Five power devices on a mains board need cooling from one part. They lose 5, 3, 2.5, 3 and 3 W, from front to rear. Air flows from front to rear at roughly 3 m/s and up to 55 °C.

Datum: the board's top, the devices' back plane, and a mid-point along the row.

- Devices: M3 screws at −23, −6, 5.5, 17 and 28.5 along the row, 15.4 above the board. The first device is 22 wide, the others 10.2; they reach 21 high. The screws reach 3.7 to 4.5 behind the devices' plane.
- Support: two 2 mm knurled solder pins with collars 4.3 high, at −12 and 31, 2 behind the devices' plane. Tracks run underneath.
- Room: 37 to the front and 34.5 to the rear of the mid-point, 15.7 behind the devices' plane, 28 above the board.

The part is live, at mains potential. 50,000 a year.

The air runs along the row, and so do the fins, which makes the section constant: an extrusion in 6063-T6, sawn to 68 long, then drilled and tapped in a jig. That length covers all five devices, whose outer edges are 67.6 apart, and fits the room.

A 4 mm spine carries the devices and gives the M3 screws their thread. Six fins, 1.2 thick and 10 long, stand behind it. No fin stands at the screws' height: a 5.3 gap there lets the drill and the screw ends through.

The cooled surface is about 10,000 mm². With an assumed 40 W/m²K, the 16.5 W raise it 41 K above the air.

The profile starts 4.3 above the board, on the pins' collars, so this live part stays clear of the tracks. It ends at 26, below the 28 limit. Two blind holes, 2 wide and 6 deep, in the spine's underside take the knurled pins.

The model, in CadQuery:

```python
"""Heat sink. Its origin lies on the board, under the middle of the face that carries the devices; it stands clear of the tracks."""

import cadquery as cq

SINK_X, SINK_Y, SINK_LENGTH, SINK_LIFT, SINK_HEIGHT, SPINE, SINK_PINS = -18, 91, 68, 4.3, 26, 4, (-12, 31)
FIN = 1.2
FIN_LENGTH = 10
FIN_ZS = (4.9, 8.4, 11.9, 18.4, 21.9, 25.4)
DEVICE_HOLE = 15.4
PARTS = {  # reference: piece and place on the main board
    "F1": ("Fuse", 18.6, 39.3), "L1": ("Filter choke", -0.7, 43), "L2": ("Filter choke", -24.7, 43), "L3": ("Boost choke", 20.5, 65),
    "L4": ("Resonant choke", -1, 117), "C4": ("Bulk capacitor", 20.5, 121.5),
    "T1": ("Main transformer", -5, 144), "T2": ("Standby transformer", 22.7, 133.6),
    "D1": ("Bridge", SINK_X, 68), "Q1": ("Power MOSFET", SINK_X, 85), "D2": ("Boost diode", SINK_X, 96.5),
    "Q2": ("Power MOSFET", SINK_X, 108), "Q3": ("Power MOSFET", SINK_X, 119.5),
}
TO_220F = (10.2, 4.7, 18.8, 2.7)  # width, thickness, top, thickness at the screw
PACKAGES = {"Bridge": (22, 3.5, 21, 3.5), "Boost diode": TO_220F, "Power MOSFET": TO_220F}
DEVICE_SEATS = [(x + PACKAGES[piece][3], y) for piece, x, y in PARTS.values() if piece in PACKAGES]

# The block, with the gaps between the fins cut out of it
sink = cq.Workplane("XY", origin=(0, 0, SINK_LIFT)).box(
    SPINE + FIN_LENGTH, SINK_LENGTH, SINK_HEIGHT - SINK_LIFT, centered=(False, True, False)
).translate((-SPINE - FIN_LENGTH, 0, 0))
for below, above in zip(FIN_ZS, FIN_ZS[1:]):
    gap = cq.Workplane("XY", origin=(-SPINE - FIN_LENGTH / 2, 0, (below + above) / 2)).box(
        FIN_LENGTH, SINK_LENGTH, above - below - FIN
    )
    sink = sink.cut(gap)
sink = sink.edges("|Y").fillet(0.5)

# Device screws
sink = (
    sink.copyWorkplane(cq.Workplane("YZ"))
    .pushPoints([(y - SINK_Y, DEVICE_HOLE) for _, y in DEVICE_SEATS])
    .circle(1.5)
    .cutThruAll()
)

# Pins, from below
pins = (
    cq.Workplane("XY", origin=(0, 0, SINK_LIFT))
    .pushPoints([(-SPINE / 2, y) for y in SINK_PINS])
    .circle(1)
    .extrude(6)
)
result = sink.cut(pins)
```
